The sun takes the motor's torque from the input hub to three planets. All distances are from the hub's front end.

Behind that end there are 14 mm of solid hub to anchor in; beyond them lies the motor shaft's bore. The hub is 19.5 mm across at its end. Its socket will be made to suit whatever root you give the sun.

In front, the planets (27 teeth, module 0.8, 20°, at 18 mm from the axis) run from 1.6 to 21.6 mm, with 0.1 mm of play either way. The ratio to a fixed ring of 72 teeth is 5:1. The carrier has an 18 mm recess, whose floor is at 24.2 mm.

Torque is 18 N m, reversing, and 45 N m in an emergency stop, at 3,500 rpm. The sun is pushed blind into the planets at assembly. Yearly need: 2,000.

A ratio of 5 with a 72-tooth ring gives 18 teeth. Each flank contact carries 833 N and reaches about 1,000 MPa, so the sun is 16MnCr5, case-hardened.

The same teeth also anchor it. One hob pass runs from end to end, and over the rear 14 mm the blank is only 15.02 mm across. That leaves topped teeth, which press into the hub as a spline. Their tips are ground with the gear held on its flanks, so the spline centres the teeth. At the roots, 12.4 mm across, 45 N m gives about 120 MPa in torsion.

The working teeth are 23 mm long. They cover the planets at both ends and stop 1.2 mm short of the carrier's floor. A 1 mm chamfer at the tip finds the planets at assembly, and it begins beyond their faces.

The model, in CadQuery:

```python
"""Sun gear. Its rear end lies on z = 0 and the hub's front end on z = 14; +z points to the planets."""

import math
import cadquery as cq

EDGE = 0.5  # chamfer of the spline's rear end
PRESS = 0.02  # added to the spline's outside diameter, which is pressed into the hub
MODULE, PRESSURE_ANGLE = 0.8, 20
SUN_TEETH = 18
SUN_THINNING = 0.022
DEDENDUM = 1.25 * MODULE
SUN_W = 23
SUN_LEAD = 1
SUN_D = MODULE * (SUN_TEETH + 2)
SPLINE_D = 15
SPLINE_L = 14


def polar(r, angle):
    return r * math.cos(math.radians(angle)), r * math.sin(math.radians(angle))


def half_tooth(teeth, r, thinning):
    """Half the angle that an involute tooth takes at the radius r."""
    alpha = math.radians(PRESSURE_ANGLE)
    at_r = math.acos(min(MODULE * teeth / 2 * math.cos(alpha) / r, 1))
    return math.degrees((math.pi / 2 - thinning / MODULE) / teeth + math.tan(alpha) - alpha - math.tan(at_r) + at_r)


def gear_outline(teeth, inner, flank_from, flank_to, outer, thinning):
    """Involute teeth, one of them on +x. The flanks run between two radii; arcs close them at the inner and the outer radius."""
    radii = [flank_from + (flank_to - flank_from) * (k / 4) ** 1.5 for k in range(5)]
    flank = [(r, half_tooth(teeth, r, thinning)) for r in radii]
    step = 360 / teeth
    outline = cq.Workplane("XY").moveTo(*polar(flank_from, -flank[0][1]))
    for middle in (k * step for k in range(teeth)):
        rising = [polar(r, middle - half) for r, half in flank]
        falling = [polar(r, middle + half) for r, half in reversed(flank)]
        outline = (
            outline.spline(rising[1:], includeCurrent=True)
            .threePointArc(polar(outer, middle), falling[0])
            .spline(falling[1:], includeCurrent=True)
            .threePointArc(polar(inner, middle + step / 2), polar(flank_from, middle + step - flank[0][1]))
        )
    return outline.close()


def spur_outline(teeth, thinning):
    """A hobbed wheel, with round roots."""
    pitch_r = MODULE * teeth / 2
    base_r = pitch_r * math.cos(math.radians(PRESSURE_ANGLE))
    return gear_outline(teeth, pitch_r - DEDENDUM, base_r, pitch_r + MODULE, pitch_r + MODULE, thinning)


length = SPLINE_L + SUN_W
sun = (
    cq.Workplane("XY")
    .circle((SPLINE_D + PRESS) / 2)
    .extrude(SPLINE_L)
    .faces(">Z")
    .workplane()
    .circle(SUN_D / 2)
    .extrude(SUN_W)
)
sun = sun.faces("<Z").edges().chamfer(EDGE)
sun = sun.faces(">Z").edges().chamfer(SUN_LEAD)
sun = sun.intersect(spur_outline(SUN_TEETH, SUN_THINNING).extrude(length))

result = sun
```
